A floating robot has four arms at 90°. Floats, hull and thrusters are held by two level plates; this is the lower one. Datum: the craft's centre and this plate's top face. u runs out along an arm, v across it.

- Metal sleeves with 9.8 mm spigots enter at u/v 439/0 and 481/±30, 4 mm from above and 4 mm from below, and must meet. At 312/0 one spigot enters 8 mm from above and must end flush.
- M6 screws pass at 367/0, and M6 bolts at radius 312 midway between arms. Each of these bolts also holds a docking lug under the plate, whose shoulder stands at radius 325.3 against the plate's rim.
- Places for two cable grommets per arm at 310/±21: neck 11, lip 15, for an 8 mm wall.
- The hull passes through, 250 in radius at the top face and narrower below. It rests on a foam strip at radius 254 to 262.
- Floats 116 wide, ending at u = 510, lie on the arms.
- A hoist pulls up at u = 439; this plate's share is 67 N.
- Salt water and sun. Five a year.

The spigots fix the thickness at 8 mm: thicker, and the bolts would clamp plastic; thinner, and the plate would rattle. Acetal takes up little water and doesn't corrode. It must be the black grade, for natural acetal grows brittle in the sun. Its stock thickness varies, so I laser-cut 10 mm plate and face both sides to 8 before drilling.

The bore is 252 in radius, 2 mm clear of the hull, and leaves a solid ring for the foam strip. The arms follow the floats' 116 mm width and join the ring with 100 mm radii.

Hexagonal cells, 20 across flats at a pitch of 24, lighten the arms and leave 4 mm ribs. They keep an 8 mm border and pads round the bolts, and start outside the grommets. Near the arm's root about 47 mm of solid width remains, so the hoist gives 67 × 102 / (47 × 8²/6) = 14 MPa, well below acetal's yield. Spigot holes are 10 mm, for 0.2 mm of play.

The part in CadQuery (millimetres):

```python
"""Lower deck. Its underside lies at z = 0 and its top face, the brief's datum, at z = 8; the arms point at 45 degrees to x and y."""

import math
import cadquery as cq

ARMS = (45, 135, 225, 315)
CLEAR = {3: 3.4, 4: 4.5, 5: 5.5, 6: 6.6}
PLATE_T = 8
RING_R = 325
ARM_W = 116
TIP_U = 452
BLEND_R = 100
LOWER_BORE_R = 252
CELL_FLATS = 20
CELL_PITCH = 24
CELL_BORDER = 8
NARROW_CELL, NARROW_CELL_CORNER = 100, 1.6  # part cells under this area are routed, and have round corners
BOLT_CIRCLE_R = 312
POST_U = 367
EYE_U = POST_U + 3 * CELL_PITCH
TIP_BOLTS = [(481, -30), (481, 30)]
BRACKET_BOLTS = [(EYE_U, 0), *TIP_BOLTS]
ROOT_BOLT = (BOLT_CIRCLE_R, 0)
BOLT_PAD_R = 9
LOWER_CELLS_FROM_U = 325
CABLE_U, CABLE_V = 310, 21
CABLE_WAYS = [(CABLE_U, -CABLE_V), (CABLE_U, CABLE_V)]
GROMMET_HOLE_D = 11
SLEEVE_SEAT_D = 10


def polar(radius, angle):
    return radius * math.cos(math.radians(angle)), radius * math.sin(math.radians(angle))


def turned(point, angle):
    """A point (u, v) of an arm, in the craft's x and y."""
    c, s = polar(1, angle)
    return point[0] * c - point[1] * s, point[0] * s + point[1] * c


def around(points, angles=ARMS):
    return [turned(point, angle) for angle in angles for point in points]


GAP_BOLT = polar(BOLT_CIRCLE_R, 45)
POSTS, SLEEVES, ROOT_BOLTS = around([(POST_U, 0)]), around(BRACKET_BOLTS), around([ROOT_BOLT])
GAP_BOLTS = around([GAP_BOLT])  # these bolts are screwed into the upper plate and pass freely through this one; two nuts on each set the distance between the plates


def deck_outline(inset=0):
    """The ring and its four arms, with a blend at each arm's root."""
    half_w = ARM_W / 2 - inset
    blend_v = ARM_W / 2 + BLEND_R
    blend_u = math.sqrt((RING_R + BLEND_R) ** 2 - blend_v**2)
    blend_angle = math.degrees(math.atan2(blend_v, blend_u))
    outline = cq.Workplane("XY").moveTo(*turned((blend_u, -half_w), ARMS[0]))
    for angle in ARMS:
        outline = (
            outline.lineTo(*turned((TIP_U, -half_w), angle))
            .tangentArcPoint(turned((TIP_U, half_w), angle), relative=False)
            .lineTo(*turned((blend_u, half_w), angle))
            .tangentArcPoint(polar(RING_R - inset, angle + blend_angle), relative=False)
            .tangentArcPoint(polar(RING_R - inset, angle + 90 - blend_angle), relative=False)
            .tangentArcPoint(turned((blend_u, -half_w), angle + 90), relative=False)
        )
    return outline.close()


def lower_cells():
    """The cells of the arm that points along x; they leave a border, and a pad round each bolt."""
    column = CELL_PITCH * math.cos(math.radians(30))
    centres = [(POST_U + (row + col % 2 / 2) * CELL_PITCH, col * column) for col in range(-4, 5) for row in range(-4, 7)]
    centres = [c for c in centres if c[0] > LOWER_CELLS_FROM_U and c not in ((POST_U, 0), (EYE_U, 0))]
    field = deck_outline(CELL_BORDER).extrude(PLATE_T).rotate((0, 0, 0), (0, 0, 1), 45)
    pads = cq.Workplane("XY").pushPoints(TIP_BOLTS).circle(BOLT_PAD_R).extrude(PLATE_T)
    # the hexagons are drawn with a corner on x, then turned to put their flats there
    honeycomb = (
        cq.Workplane("XY")
        .pushPoints([turned(c, -30) for c in centres])
        .polygon(6, CELL_FLATS / math.cos(math.radians(30)))
        .extrude(PLATE_T)
        .rotate((0, 0, 0), (0, 0, 1), 30)
        .intersect(field)
        .cut(pads)
    )
    cells = []
    for cell in honeycomb.solids().vals():
        area = cell.Volume() / PLATE_T
        if area > 75:
            if area < NARROW_CELL:
                cell = cq.Workplane(obj=cell).edges("|Z").fillet(NARROW_CELL_CORNER).val()
            cells.append(cell)
    return cq.Workplane(obj=cq.Compound.makeCompound(cells))


bore_r = LOWER_BORE_R
holes = {CLEAR[6]: GAP_BOLTS + POSTS, SLEEVE_SEAT_D: SLEEVES + ROOT_BOLTS, GROMMET_HOLE_D: around(CABLE_WAYS)}
cells = lower_cells()

plate = deck_outline().extrude(PLATE_T)
plate = plate.cut(cq.Workplane("XY").circle(bore_r).extrude(PLATE_T))
for d, places in holes.items():
    plate = plate.cut(cq.Workplane("XY").pushPoints(places).circle(d / 2).extrude(PLATE_T))
for arm in ARMS:
    plate = plate.cut(cells.rotate((0, 0, 0), (0, 0, 1), arm))

result = plate
```
